In a dial caliper, this pinion and its arbor turn the slider's travel along a fixed rack into rotation of a brass wheel. It must make one turn in 11.3145 mm.

Heights are from the underside of the plate that carries it:
- Rack: from -3.34 (the floor it lies on) to -2.24, pitch line 1.906 mm from the arbor's axis. It is cut with a module 0.3, 20° hob, askew by 1.67°, so its pitch along the beam is 0.94288 mm.
- Plate: 0 to 1.0, bearing hole 1.6 mm.
- Wheel: 1.0 mm thick, bore 1.3 mm H7, pressed on, underside at 1.05.
- Upper plate: 4.0 to 5.0, bearing hole 1.3 mm. A dial turns at 5.25.

Torque is about 0.7 N mm, always one way, with knocks on top. Pivots are oiled once. Yearly need: 30,000.

One turn in 11.3145 mm at a pitch of 0.94288 mm means 12 teeth. I cut them with the rack's own module 0.3 hob and give them the same 1.67° lean, so the two match exactly. Twelve plain teeth would be undercut, so the profile is shifted outward by 0.35 module.

The teeth are 3.1 mm long, from just under the plate to 0.19 mm above the rack's floor. A 0.2 mm chamfer at the lower end helps them drop into mesh.

The arbor is one piece with them and steps down upward: a 1.57 mm journal, a 1.32 mm seat for the pressed wheel and a 1.27 mm upper pivot. The wheel rests on the journal's shoulder, which leaves 0.1 mm of end play around the plate. Every step is thinner than the 3.06 mm tooth root, so the hob runs out freely.

It is 420 stainless, turned, hobbed and hardened, with the pivots ground last.

CAD program (FreeCAD, mm):

```python
"""Drive pinion. Its origin is on the axis at the teeth's lower end, 3.15 mm below the underside of the plate, which is TOP in the sums below."""

from math import acos, cos, degrees, pi, radians, sin, tan
import FreeCAD as App
import Part
from FreeCAD import Vector

TENTH = 2.54
BEAM_T = 3.6
BACK = 1.2
PLAY = 0.04
LIP_T = 0.8
FACE = BACK + BEAM_T
TOP = FACE + PLAY + LIP_T
MODULE, PRESSURE, SHIFT, BACKLASH = 0.3, 20, 0.35, 0.02
PINION_Z, WHEEL_Z, CENTRE_Z = 12, 49, 11
PITCH = TENTH * WHEEL_Z / CENTRE_Z / PINION_Z
SKEW = degrees(acos(pi * MODULE / PITCH))  # rack and pinions are hobbed 1.67 degrees askew, which stretches the metric pitch to fit the inch
ARBOR_BORE = 1.3
JOURNAL_BORE = 1.6
FIT = 0.03
ARBOR_CHAMFER = 0.1
TOOTH_CHAMFER = 0.2
JOURNAL_D = JOURNAL_BORE - FIT
PRESS_D = ARBOR_BORE + 0.02
ARBOR_D = ARBOR_BORE - FIT
PINION_R = PITCH * PINION_Z / (2 * pi)
PINION_TIP = MODULE * (PINION_Z / 2 + 1 + SHIFT)
PLATE_T = 1
PILLAR_H = 3
END_PLAY = 0.05
PINION_L = 3.1
WHEEL_T = 1
PINION, TRAIN, BRIDGE = TOP - END_PLAY - PINION_L, TOP + PLATE_T + END_PLAY, TOP + PLATE_T + PILLAR_H


def polar(r, angle):
    return Vector(r * cos(angle), r * sin(angle), 0)


def gear(teeth, shift):
    """An involute outline, with a tooth on +x."""
    pressure, r = radians(PRESSURE), MODULE * teeth / 2
    base, root, tip = r * cos(pressure), r + MODULE * (shift - 1.25), r + MODULE * (shift + 1)
    involute = lambda a: tan(a) - a
    half = lambda at: (MODULE * (pi / 2 + 2 * shift * tan(pressure)) - BACKLASH) / (2 * r) + involute(pressure) - involute(acos(base / at))
    middle = (base + tip) / 2
    outline = []
    for a in (2 * pi * k / teeth for k in range(teeth)):
        outline += [
            Part.LineSegment(polar(root, a - half(base)), polar(base, a - half(base))),
            Part.Arc(polar(base, a - half(base)), polar(middle, a - half(middle)), polar(tip, a - half(tip))),
            Part.Arc(polar(tip, a - half(tip)), polar(tip, a), polar(tip, a + half(tip))),
            Part.Arc(polar(tip, a + half(tip)), polar(middle, a + half(middle)), polar(base, a + half(base))),
            Part.LineSegment(polar(base, a + half(base)), polar(root, a + half(base))),
            Part.Arc(polar(root, a + half(base)), polar(root, a + pi / teeth), polar(root, a + 2 * pi / teeth - half(base))),
        ]
    return Part.Wire([curve.toShape() for curve in outline])


shoulder = TRAIN

twist = degrees(PINION_L * tan(radians(SKEW)) / PINION_R)
axis = Part.Wire([Part.makeLine(Vector(0, 0, 0), Vector(0, 0, PINION_L))])
helix = Part.makeHelix(360 / twist * PINION_L, PINION_L, PINION_R)
sweep = Part.BRepOffsetAPI.MakePipeShell(axis)
sweep.setAuxiliarySpine(helix, True, 0)
sweep.add(gear(PINION_Z, SHIFT))
sweep.build()
sweep.makeSolid()

cone = Part.makeCone(PINION_TIP - TOOTH_CHAMFER, PINION_TIP - TOOTH_CHAMFER + PINION_L, PINION_L)
pinion = sweep.shape().common(cone)
for d, top in ((JOURNAL_D, shoulder), (PRESS_D, shoulder + WHEEL_T), (ARBOR_D, BRIDGE + PLATE_T)):
    pinion = pinion.fuse(Part.makeCylinder(d / 2, top - PINION))
pinion = pinion.removeSplitter()
end = [edge for edge in pinion.Edges if edge.CenterOfMass.z > BRIDGE + PLATE_T - PINION - 0.01]
pinion = pinion.makeChamfer(ARBOR_CHAMFER, end)

result = pinion
Part.show(result)
```
